- Seat on a rail cart's welded frame for one wheel bearing housing. The housing hangs below it and pushes up.
- Datum: middle of the seat face, which lies 110 mm above the wheel's axis. The girder's underside, above the pad, is 150 mm above that axis.
- Housing foot: 304 mm along the track, 60 across, held by two M20 bolts at ±126 along the track. They reach 22 mm past the seat face.
- A key 18 x 11 x 70, lengthwise at the middle, takes side thrust; the foot takes 4 mm of its height.
- A 12 x 40 dowel at +55 along the track; the foot takes 18 mm of it.
- Load: up to 41 kN up, and up to 12 kN sideways.
- All pads of a cart must lie in one plane, so that its wheels stand upright and all four bear on the rails.
- 240 a year.

The 40 mm between girder and housing sets the thickness, so I saw the pad from thicker S235 flat bar and weld it on. Only then is it faced, slotted, tapped and reamed, because welding would pull a finished face out of plane.

At 330 x 70 it covers the housing's foot with 13 mm to spare at each end and 5 at each side. The M20 threads are blind, 28 deep, and the drill's point stops about 3 mm short of the girder.

The key slot is 7 deep, leaving 4 of the key for the housing. It runs along the track, so its long flanks take the side thrust and the bolts only clamp. The dowel's hole is 22 deep and 0.03 under size: the dowel stays in the pad when a housing is changed, and the new one finds the same place.

The model, in CadQuery:

```python
"""Bearing pad, drawn upside down: its seat face lies on z = 0 and looks up, the girder is at z = -40, and x runs along the track."""

import math
import cadquery as cq

DRIVE_KEY = (18, 11, 70, 7)
FOOT_BOLT = 126
PAD_L, PAD_W, PAD_T = 330, 70, 40
FOOT_DOWEL = 55
PAD_DOWEL_DEEP = 22
DOWEL_DRILL = 11.7
PAD_TAP = (20, 28, 32)
DOWEL_D = 12
DOWEL_PRESS = 0.03
PITCH = {3: 0.5, 4: 0.7, 5: 0.8, 6: 1, 8: 1.25, 10: 1.5, 12: 1.75, 16: 2, 20: 2.5, 24: 3}  # ISO 261 coarse


def tan(angle):
    return math.tan(math.radians(angle))


def pair(x, y=0):
    return [(-x, y), (x, y)]


def blind_tap(d, thread, depth):
    """A tapped blind hole that goes down from z = 0 and ends in the drill's point."""
    core = (d - PITCH[d]) / 2
    return (
        cq.Workplane("XZ")
        .polyline([(0, 0), (0, -depth - core * tan(31)), (core, -depth), (core, -thread), (d / 2, -thread), (d / 2, 0)])
        .close()
        .revolve(360, (0, 0, 0), (0, 1, 0))
    )


def blind_ream(d, depth):
    """A reamed blind hole that goes down from z = 0, with the drill's point under it."""
    core, drilled = DOWEL_DRILL / 2, depth + 1
    return (
        cq.Workplane("XZ")
        .polyline([(0, 0), (0, -drilled - core * tan(31)), (core, -drilled), (core, -depth), (d / 2, -depth), (d / 2, 0)])
        .close()
        .revolve(360, (0, 0, 0), (0, 1, 0))
    )


tap, seat = blind_tap(*PAD_TAP), blind_ream(DOWEL_D - DOWEL_PRESS, PAD_DOWEL_DEEP)
key_slot = cq.Workplane("XY").slot2D(DRIVE_KEY[2], DRIVE_KEY[0]).extrude(-DRIVE_KEY[3])  # for the shear key

pad = (
    cq.Workplane("XY", origin=(0, 0, -PAD_T))
    .box(PAD_L, PAD_W, PAD_T, centered=(True, True, False))
    .cut(key_slot)
)
for x, y in pair(FOOT_BOLT):
    pad = pad.cut(tap.translate((x, y, 0)))
pad = pad.cut(seat.translate((FOOT_DOWEL, 0, 0)))

result = pad
```
